In the hand of an underwater manipulator, a sliding cross pin opens and closes two jaws. Four flat links, two to a jaw, turn its stroke into the jaws' swing. Design the link.

Origin at its fixed pivot, x toward the jaw tips. The pivot is a 16 mm pin in a bush 18 mm outside. The cross pin, 16 mm, travels along y = −38 from x = −18 to +16. With the jaws closed on a handle it stands at x = −16, and the jaw's own pin is then at (72, 5), 12 mm in a bush 14 mm outside. The cross pin pushes or pulls with up to 26 kN, shared by the four links. Each has 13 mm of width between its neighbours. Sea water and grit; 80 a year.

The link is a bell crank: a heel for the cross pin, an arm for the jaw. The cross pin runs straight while the heel swings, so its distance from the pivot changes between 38 and 42 mm. A radial slot, 16.3 mm wide, takes that up.

Each link gets 6.5 kN. At the worst end of the stroke this turns it with 6.5 × 42² / 38 = 302 N m. The metal round the pivot is about 34 mm deep with an 18 mm hole in it. At 12 mm thick that makes 153 MPa, where 316 yields at about 205. The 12 mm leaves 1 mm of running room in the 13.

316 stainless needs no coating that grit could scrape off. The blank is laser-cut from plate. Two links are welded into a pair first, and their holes are then drilled and reamed together, so that the pins run true through both. The 18 and 14 mm holes take pressed bronze bushes.

CAD program (OpenSCAD, mm):

```openscad
// Drive link.

$fn = 96;

JAW_BUSH_WALL = 1;
JAW_STROKE = 32;
JAW_PIVOT = [341, 38];
FINGER_T = 12;
CROSSHEAD_PIN = [16, 65];
HEEL = [[11, -18, 10], [-7, -61, 17], [-39, -48, 17], [-12, 17, 17]];
DRIVE_LINK = [72, 5];  // a link's far pin from its pivot
LINK_PIN = 12;
FINGER_PIN = 16;

function unit(v) = v / norm(v);
function xy(p) = [p[0], p[1]];

// The points of the arc that rounds the corner "here" between its neighbours.
function rounded(before, here, after, r) =
    let (
        back = unit(before - here),
        on = unit(after - here),
        half = acos(back * on) / 2,
        run = r / tan(half),
        centre = here + unit(back + on) * r / sin(half),
        from = here + back * run - centre,
        to = here + on * run - centre,
        start = atan2(from[1], from[0]),
        sweep = (atan2(to[1], to[0]) - start + 540) % 360 - 180,
        steps = ceil($fn * abs(sweep) / 360)
    )
    [for (i = [0:steps])
        let (a = start + sweep * i / steps)
        centre + r * [cos(a), sin(a)]];

// A polygon through corners [u, v, radius].
module outline(corners) {
    n = len(corners);
    polygon([
        for (k = [0:n - 1])
            each rounded(xy(corners[(k + n - 1) % n]), xy(corners[k]),
                         xy(corners[(k + 1) % n]), corners[k][2])
    ]);
}

// A plate that pivots on its origin, with a slot in its heel for the crosshead pin.
module heeled(shape) {
    pin = [-JAW_STROKE / 2, -JAW_PIVOT[1]];
    difference() {
        outline(shape);
        circle(d = FINGER_PIN + 2 * JAW_BUSH_WALL);
        hull()
            for (along = [-3.3, 1.3])
                translate(pin + unit(pin) * along)
                    circle(d = CROSSHEAD_PIN[0] + 0.3);
    }
}

x = DRIVE_LINK[0];
y = DRIVE_LINK[1];

linear_extrude(FINGER_T)
    difference() {
        heeled(concat(HEEL, [[x + 13, y + 13, 12], [x + 13, y - 13, 12]]));
        translate(DRIVE_LINK)
            circle(d = LINK_PIN + 2 * JAW_BUSH_WALL);
    }
```
